The control panel of a gear hobbing machine is painted steel, and oily hands soon wear the paint round the buttons. This part covers the panel there.

- Six push buttons in two columns 100 mm apart and three rows 62 mm apart. Datum: the middle of this group.
- An emergency stop sits between the two lowest buttons, 62 mm below the datum.
- All are standard 22 mm devices, put in from the front and held by a nut behind the panel. Button bezels are 29 mm across, the stop's head 50 mm.
- Free space on the panel: 88 mm to either side of the datum, 105 mm up and down.
- It meets oil, coolant mist and wiping. 20 a year.

Seven devices pass through the panel, and their nuts can clamp this plate as well. It therefore needs no screws, only seven holes of 22.4 mm. But the bezels' gaskets then seal on the plate and not on the panel, and alone they would let coolant creep in behind the plate and through the panel's holes to the contacts. So a bead of oil-resistant sealant goes round each hole on the plate's back, and the devices are clamped while it is wet. It also sticks the plate to the panel, so a worn plate has to be prised off.

The plate is 144 × 190 mm. At the sides it reaches 7.5 mm past the bezels, and at the bottom 8 mm past the stop's head, so fingers land on the plate and not on paint. The top matches the bottom, which keeps the group in the middle. The corners have a 6 mm radius because hands wipe across them.

I chose 2 mm aluminium, left bare. There's no paint to wear off, and the sheet lies flat under the clamped bezels. Laser cutting makes outline and holes in one go, with no tool to pay for at 20 a year. It leaves sharp edges, though, and the outline stands 2 mm proud of the panel where hands wipe, so its front edge is then broken by 0.5 mm with a file.

Bare aluminium isn't the yellow background that an emergency stop must have (ISO 13850, IEC 60204-1). So a self-adhesive disc, yellow right through and 60 mm across with a 22.4 mm hole, goes under the stop. It shows 5 mm all round the head, and stays 5.5 mm clear of the bezels beside it and 3 mm inside the plate's lower edge. The stop's gasket seals on this disc, so the disc needs an oil-resistant adhesive.

The part in OpenSCAD (millimetres):

```openscad
// Button plate.

$fn = 96;

eps = 0.01;

button_plate = [144, 190, 2];
corner_r = 6;
edge_break = 0.5;  // on the outline's front edge, where hands wipe
buttons = [for (x = [-50, 50], y = [-62, 0, 62]) [x, y]];
stop_button = [0, -62];  // on a yellow disc of 60
device_hole = 22.4;  // each is ringed with sealant on the back

// A rectangle about the origin, with rounded corners.
module rounded_rectangle(size, r) {
    offset(r)
        square([size[0] - 2 * r, size[1] - 2 * r], center = true);
}

difference() {
    hull() {
        linear_extrude(button_plate[2] - edge_break)
            rounded_rectangle(button_plate, corner_r);
        linear_extrude(button_plate[2])
            offset(delta = -edge_break)
                rounded_rectangle(button_plate, corner_r);
    }

    for (at = concat(buttons, [stop_button]))
        translate([at[0], at[1], -eps])
            cylinder(d = device_hole, h = button_plate[2] + 2 * eps);
}
```
